Between the upright first axis of an underwater arm and its level second axis sits one sealed housing. It holds the first drive and carries the second joint. Measure z from its lower mouth.

- Seal gland: 109.9 mm rim, M106 × 1 thread ending by z 13.
- Output bearing: 100 mm outside, z 13 to 26.
- Gear: 90 mm pilot, 110 mm flange seated at z 56, twelve M5 on a 100 mm circle reaching 11 mm.
- Motor unit behind it: up to 112.4 mm across.
- Cover: seated at z 162, 112.9 mm plug, eight M2 on a 118 mm circle.
- Second axis: square to the first at z 92. Its hub has a 56 mm bore, mouth 81 mm and floor 96.5 mm from the first axis; eight M8 on a 40 mm circle from 22.5°, reaching 15.3 mm, two 5 mm pins on a 46 mm circle at 0° (toward the cover) and 135°, 20 mm cable bore.
- Peak 250 N m about either axis; 20 bar of sea water outside, dry inside.
- 60 a year.

Two crossing axes rule out plain turning. At 60 a year I mill the T from a 6061-T6 billet and turn its round features, which avoids a casting pattern and the risk of pores at 20 bar. Hard anodising and paint protect it.

The barrel is 125 mm outside with a 113 mm bore behind the gear. Its 6 mm wall sees 2 × 62.5 / 6 = 21 MPa of hoop stress and still takes the M2 cover threads.

A ledge from z 26 to 56 separates bearing and gear. It backs the bearing and holds the twelve M5 threads. I fine-bore the bearing seat and the 90 mm pilot in one set-up, so that the gear runs true to its output.

The branch is 124.6 mm across, slightly less than the barrel, so that the 4 mm blend between them can run out. It ends 80.5 mm from the barrel's axis, half a millimetre short of the turning joint. The 55.9 mm spigot and the metal behind it are solid round the cable bore, to hold the M8 screws.

CAD program (FreeCAD, mm):

```python
"""Base joint housing."""

import math
import FreeCAD as App
import Part
from FreeCAD import Vector

SHOULDER_OFFSET = 164
SEAM = 0.5  # running gap between two links
SEAL_SLIP = 0.1
EDGE, BREAK, LEAD = 0.3, 0.2, 0.6  # broken edge; the same beside a seam; lead-in
RELIEF = 1.5
PITCH = {2: 0.4, 5: 0.8, 8: 1.25}
COVER_RIM = 4
COVER_SCREW = 2
COVER_SCREW_LENGTH = 6
COVER_SINK_DEPTH = 2.2
OUTPUT_SCREWS = 8
AIR = 0.5  # between what turns and what stands
GLAND_LAND = 4.5
PIN_ANGLES = (0, 135)
PIN_PLAY = 0.06

outside, blend, cover_screws, cover_circle, bore = 125, 4, 8, 118, 113
gland, gland_bore, gland_thread = 13, 110, 106
journal, bearing_outside, bearing_width, nut = 70, 100, 13, 4
spigot, spigot_length, passage = 56, 16, 20
pin, pin_foot, pin_circle = 5, 5, 46
output_screw, output_length, output_circle = 8, 35, 40
cup_wall, cup_length, boss = 0.7, 42, 3.2
spline_width, spline_pilot = 14, 90
ties, tie, tie_length, tie_circle = 12, 5, 30, 100
tube_flange, case_flange = 4, 5

# the stations along the joint's axis: z = 0 is the housing's mouth, +z leads to the cover
bearing_rear = gland + bearing_width
hub_end = bearing_rear + nut
boss_seat = hub_end + AIR + cup_wall - boss
gear_rear = boss_seat + cup_length
ledge = gear_rear - spline_width
tie_seat = gear_rear + case_flange  # a slim case is held by its flange
spigot_end = spigot_length - SEAM
output_head = boss_seat + boss + tube_flange

UNDER = 0.4  # a branch as wide as its barrel is this much thinner, so that the blend runs out
front, rear, branch = 92, 74, outside - UNDER
SHOULDER_FRONT = 83
reach = SHOULDER_OFFSET - SHOULDER_FRONT - SEAM
housing_end = front + rear - COVER_RIM


def turned(points):
    """Turns a closed contour of (diameter, z) points about the z axis."""
    corners = [Vector(d / 2, 0, z) for d, z in points]
    face = Part.Face(Part.makePolygon(corners + corners[:1]))
    return face.revolve(Vector(0, 0, 0), Vector(0, 0, 1), 360)


def round_about(circle, count, phase=0):
    return [(circle / 2 * math.cos(a), circle / 2 * math.sin(a)) for a in (math.radians(phase + 360 * k / count) for k in range(count))]


def at_angles(circle, angles):
    """Uneven spots."""
    return [round_about(circle, 1, angle)[0] for angle in angles]


def level(z):
    """The face at this height that looks up; x stays x."""
    return App.Placement(Vector(0, 0, z), App.Rotation())


def branch_face(distance):
    """The plane across the branch at this distance from the barrel's axis."""
    turn = App.Rotation(Vector(0, 0, 1), Vector(0, -1, 0), Vector(1, 0, 0), "ZXY")
    return App.Placement(Vector(distance, 0, front), turn)


def holes(face, spots, d, depth, core, deep):
    """The cutters of a pattern of holes that enter `face`, with the point that the drill leaves."""
    point = core / 2 / math.tan(math.radians(70))
    cutter = turned([(0, 0), (d, 0), (d, -depth), (core, -depth), (core, -deep), (0, -deep - point)])
    return [cutter.transformed((face * App.Placement(Vector(x, y, 0), App.Rotation())).toMatrix()) for x, y in spots]


def tapped(face, spots, d, engaged):
    """Tapped holes: the thread goes two pitches past the screw's tip."""
    pitch = PITCH[d]
    depth = round(engaged + 2 * pitch, 1)
    return holes(face, spots, d, depth, round(d - pitch, 2), depth + 2 * pitch)


def reamed(face, spots, d, depth):
    return holes(face, spots, d, depth, round(d - (0.1 if d <= 3 else 0.2), 1), depth + 1)


def shoulder_of(bore, outside, share):
    """The diameter that lies this share of the way across a bearing."""
    return round(bore + (outside - bore) * share, 1)


def mouth_contour():
    """Gland seat, thread, bearing seat and the gear's pilot, from the mouth inward."""
    thread_from = GLAND_LAND + AIR
    behind = shoulder_of(journal, bearing_outside, 0.7)
    return [(gland_bore + 1, 0), (gland_bore, 1), (gland_bore, thread_from), (gland_thread, thread_from),
            (gland_thread, gland - RELIEF), (gland_thread + 0.4, gland - RELIEF), (gland_thread + 0.4, gland),
            (bearing_outside + 2 * EDGE, gland), (bearing_outside, gland + EDGE), (bearing_outside, bearing_rear),
            (behind, bearing_rear), (behind, hub_end + 1), (spline_pilot, hub_end + 1), (spline_pilot, ledge - EDGE)]


def rear_contour():
    """The barrel's bore from its floor to the cover"""
    return [(bore, ledge), (bore, housing_end - 1), (bore + 0.8, housing_end)]


def drive_cavity():
    return turned([(0, 0), *mouth_contour(), (spline_pilot + 2 * EDGE, ledge), *rear_contour(), (0, housing_end)])


def barrel_with_branch():
    """The outside of a T-housing: barrel, branch and the blend between them. Their rims are broken."""
    # the barrel's seam lies opposite the branch
    barrel = Part.makeCylinder(outside / 2, housing_end)
    barrel.rotate(Vector(0, 0, 0), Vector(0, 0, 1), 180)
    arm = Part.makeCylinder(branch / 2, reach, Vector(0, 0, front), Vector(1, 0, 0))
    body = barrel.fuse(arm).removeSplitter()
    body = body.makeFillet(blend, [e for e in body.Edges if not isinstance(e.Curve, (Part.Line, Part.Circle))])
    rims = [f for f in body.Faces if isinstance(f.Surface, Part.Plane)]
    return body.makeChamfer(BREAK, [edge for face in rims for edge in face.Edges])


def spigot_on_branch():
    d, end = spigot - SEAL_SLIP, reach + spigot_length
    nose = turned([(0, reach), (d, reach), (d, end - LEAD), (d - 2 * LEAD, end), (0, end)])
    return nose.transformed(branch_face(0).toMatrix())


def cable_way():
    return Part.makeCylinder(passage / 2, reach + spigot_length, Vector(0, 0, front), Vector(1, 0, 0))


def cover_holes():
    return tapped(level(housing_end), round_about(cover_circle, cover_screws), COVER_SCREW, COVER_SCREW_LENGTH - COVER_RIM + COVER_SINK_DEPTH)


def ledge_holes():
    return tapped(level(ledge), round_about(tie_circle, ties), tie, tie_length - tie_seat + ledge)


def spigot_holes():
    end = branch_face(reach + SEAM + spigot_end)
    return (tapped(end, round_about(output_circle, OUTPUT_SCREWS, 180 / OUTPUT_SCREWS), output_screw, output_length - output_head + spigot_end)
            + reamed(end, at_angles(pin_circle, PIN_ANGLES), pin + PIN_PLAY, pin_foot + AIR))


piece = barrel_with_branch().fuse(spigot_on_branch())
piece = piece.cut(drive_cavity())
piece = piece.cut(cable_way())
result = piece.cut(cover_holes() + ledge_holes() + spigot_holes())
Part.show(result)
```
